This piece gives a rack post its M5 x 0.8 thread. It lies loose in a spring clip behind a 9.5 mm square hole.

- Datum: the clip's floor, on the hole's centre line.
- Two side walls: inner faces 12.1 mm apart at 4 mm above the floor, leaning in 3°.
- Four corner tabs: inner faces 11.6 mm apart, 2.2 mm high, with 0.6 mm inside bends at the floor.
- Two shoulders of 0.4 mm strip, 5 mm above the floor, lie between this piece and the post.
- It must float at least 0.25 mm each way and turn less than 15°.
- The screw has a 4.2 mm tip and may arrive 0.4 mm off centre, but can itself shift 0.25 mm.
- Clamp load: 3000 N, carried to the post on the two shoulder sides.
- Loaded by hand, with no time to check which way up.
- Black, for dry rooms; 5 million a year.

The clamp load must reach the post, so the nut has to be wider than the hole. At 11 mm square it overlaps by 0.75 mm a side and still floats 0.3 mm between the tabs. A 12 mm square wouldn't go between them.

Its thickness of 4 mm leaves 1 mm of lift under the shoulders, and about 2.3 mm of full thread between the countersinks, which run 0.85 mm deep to the 4.2 mm tapping bore. These are 5.9 mm across, so a 4.2 mm tip still enters when it is 0.85 mm off centre.

I cold form it from C10C, then tap it and plate it with black zinc. Forming suits the R1.5 corners and the 25° bevel, which leaves a 10.6 mm round face and lifts the corners clear of the tab bends. Both ends are alike, so either way up works. The tabs stop it after about 4° of turn.

The flat overlap on the post is narrow, and I expect its edge to bed in at 3000 N.

CAD program (CadQuery, mm):

```python
"""Nut."""

from math import radians, tan
import cadquery as cq

THREAD_D = 5
NUT_W, NUT_H, NUT_CORNER_R = 11, 4, 1.5
NUT_FACE_D, BEVEL_ANGLE, SINK_D = 10.6, 25, 5.9

# Bevel over the corners, alike at both ends
bevel = (
    cq.Workplane("XZ")
    .polyline([
        (0, 0),
        (NUT_FACE_D / 2, 0),
        (NUT_FACE_D / 2 + NUT_H / 2 / tan(radians(BEVEL_ANGLE)), NUT_H / 2),
        (NUT_FACE_D / 2, NUT_H),
        (0, NUT_H),
    ])
    .close()
    .revolve(360, (0, 0), (0, 1))
)

nut = (
    cq.Workplane("XY")
    .rect(NUT_W, NUT_W)
    .extrude(NUT_H)
    .edges("|Z")
    .fillet(NUT_CORNER_R)
    .intersect(bevel)
)

# Thread hole, countersunk at both ends
nut = (
    nut.faces(">Z")
    .workplane(origin=(0, 0, NUT_H))
    .hole(THREAD_D)
    .faces("|Z")
    .edges(cq.selectors.RadiusNthSelector(0))
    .chamfer((SINK_D - THREAD_D) / 2)
)

result = nut
```
